A fanless processor cooler has a stack of 30 upright sheet fins, soldered to a plate and to 6 mm heat pipes, and this is the foremost, 50,000 a year, with air blowing along its faces and fingers gripping its top edge to lift up to 378 g. From the middle of its foot, on its rear face, the plate's top is z = 0 and runs 3.7 mm forward; two level pipes pass through at x = ±26.5, z = 34.5, and a U-shaped pipe slides in from the front at x = 0 with its legs at z = 0 and 34.5. The fin behind sends 1.2 mm wide hooks through at x = ±29.2, z = 59 and at x = ±20.5, z = 0, to be pressed over the front; solder paste is injected at z = 39.4 above each upper leg, 8 mm washers lie at x = ±40, and a baffle hangs at z = 60.

Stamped in a progressive die from 0.4 mm aluminium 1050-H14, the fin is nickel plated afterwards so that it takes solder. It is 71 mm wide, which leaves 0.5 mm to the washers, and 59 mm high, 1 mm under the baffle.

A foot flange points forward 2.95 mm and stays 0.75 mm inside the plate's edge. It gives the solder an area that the bare sheet edge would not. Two gaps and the pipe slot divide it into four lengths.

The level pipes pass through 6.2 mm holes with collars 1 mm tall, for a longer soldered joint. The U needs a slot open at the foot; at 7 mm wide it clears the pipe by 0.5 mm a side.

Holes of 2.2 mm admit the paste, the middle one joined to the slot. Openings 1.4 mm wide at the top edge and foot let the hooks through. There is no top flange, as no fin stands ahead. The top corners are rounded to R2.5 for the fingers.

The part in OpenSCAD (millimetres):

```openscad
// End fin.

$fn = 96;

PIPE_D = 6;
PIPE_SEAT = PIPE_D + 0.2; // the collars leave room for solder
UPPER_X = 26.5;
UPPER_Z = 34.5;
FIN_T = 0.4;
FIN_H = 59;
FIN_PITCH = 2.95;
FIN_R = 2.5;
NARROW = 71;
BEND_R = 0.4;
FOLD = BEND_R + FIN_T;
NICK_W = 0.5; // bend reliefs
NICK_DEPTH = 1;
FOOT_GAP = [27.5, 30.5]; // open strips between the flanges
ROOF_LOCK_X = 29.2;
FOOT_LOCK_X = 20.5;
EYE_W = 1.4; // window that takes the hook of the fin behind
EYE_L = 1.7;
TRIM_W = 9.2; // the flange's front edge is trimmed back where the other fins carry hooks
TRIM_DEPTH = 0.4;
COLLAR_H = 1;
SLOT_W = 7;
SOLDER_D = 2.2;
SOLDER_NECK = 1.8;
SOLDER_Z = 39.4;
eps = 0.01;

// From and to in x of the three flanges along one edge.
function spans(half, gap) =
    [[-half, -gap[1]], [-gap[0], gap[0]], [gap[1], half]];

// Points of an arc about the centre of the bend.
function bend(r, from, to) =
    [for (i = [0:24]) let (a = from + (to - from) * i / 24)
        [-FOLD + r * cos(a), FOLD + r * sin(a)]];

feet = spans(NARROW / 2, FOOT_GAP);
through = [[-UPPER_X, UPPER_Z], [UPPER_X, UPPER_Z]];

// Extrudes a profile drawn in x and z toward -y.
module upright(h) {
    rotate([90, 0, 0])
        linear_extrude(h)
            children();
}

// Foot flange toward -y, its outside on z = 0, bent up into the web.
module flange(start, end) {
    translate([start, 0, 0])
        rotate([90, 0, 90])
            linear_extrude(end - start)
                polygon(concat(
                    [[-FIN_PITCH, 0]],
                    bend(FOLD, -90, 0),
                    [[0, NICK_DEPTH + eps], [-FIN_T, NICK_DEPTH + eps]],
                    bend(BEND_R, 0, -90),
                    [[-FIN_PITCH, FIN_T]]
                ));
}

// web, its rear face on y = 0
module web() {
    upright(FIN_T)
        difference() {
            hull() {
                translate([-NARROW / 2, FIN_T])
                    square([NARROW, FIN_H - FIN_T - FIN_R]);
                for (side = [-1, 1])
                    translate([side * (NARROW / 2 - FIN_R), FIN_H - FIN_R])
                        circle(r = FIN_R);
            }
            for (foot = feet)
                translate([(foot[0] + foot[1]) / 2, 0])
                    square([foot[1] - foot[0] + 2 * NICK_W, 2 * NICK_DEPTH], center = true);
            for (x = [-ROOF_LOCK_X, ROOF_LOCK_X])
                translate([x, FIN_H])
                    square([EYE_W, 2 * NICK_DEPTH], center = true);
        }
}

// the eyes, and the trimmed front edge
module eyes_and_trims() {
    for (x = [-FOOT_LOCK_X, FOOT_LOCK_X]) {
        translate([x - EYE_W / 2, -EYE_L, -eps])
            cube([EYE_W, 2 * EYE_L, NICK_DEPTH + eps]);
        translate([x - TRIM_W / 2, -FIN_PITCH - TRIM_DEPTH, -eps])
            cube([TRIM_W, 2 * TRIM_DEPTH, NICK_DEPTH + eps]);
    }
}

module collars() {
    upright(FIN_T + COLLAR_H)
        for (p = through)
            translate(p)
                circle(d = PIPE_SEAT + FIN_T);
}

// pipe holes, solder holes, slot round the bend
module openings() {
    depth = 2 * FIN_PITCH;
    translate([0, eps, 0])
        upright(depth + eps) {
            for (p = through)
                translate(p)
                    circle(d = PIPE_SEAT);
            for (x = [-UPPER_X, 0, UPPER_X])
                translate([x, SOLDER_Z])
                    circle(d = SOLDER_D);
            // slot
            square([SLOT_W, 2 * UPPER_Z], center = true);
            translate([0, UPPER_Z])
                circle(d = SLOT_W);
            // neck
            translate([-SOLDER_NECK / 2, UPPER_Z])
                square([SOLDER_NECK, SOLDER_Z - UPPER_Z]);
        }
}

difference() {
    union() {
        web();
        for (foot = feet)
            flange(foot[0], foot[1]);
        collars();
    }
    eyes_and_trims();
    openings();
}
```
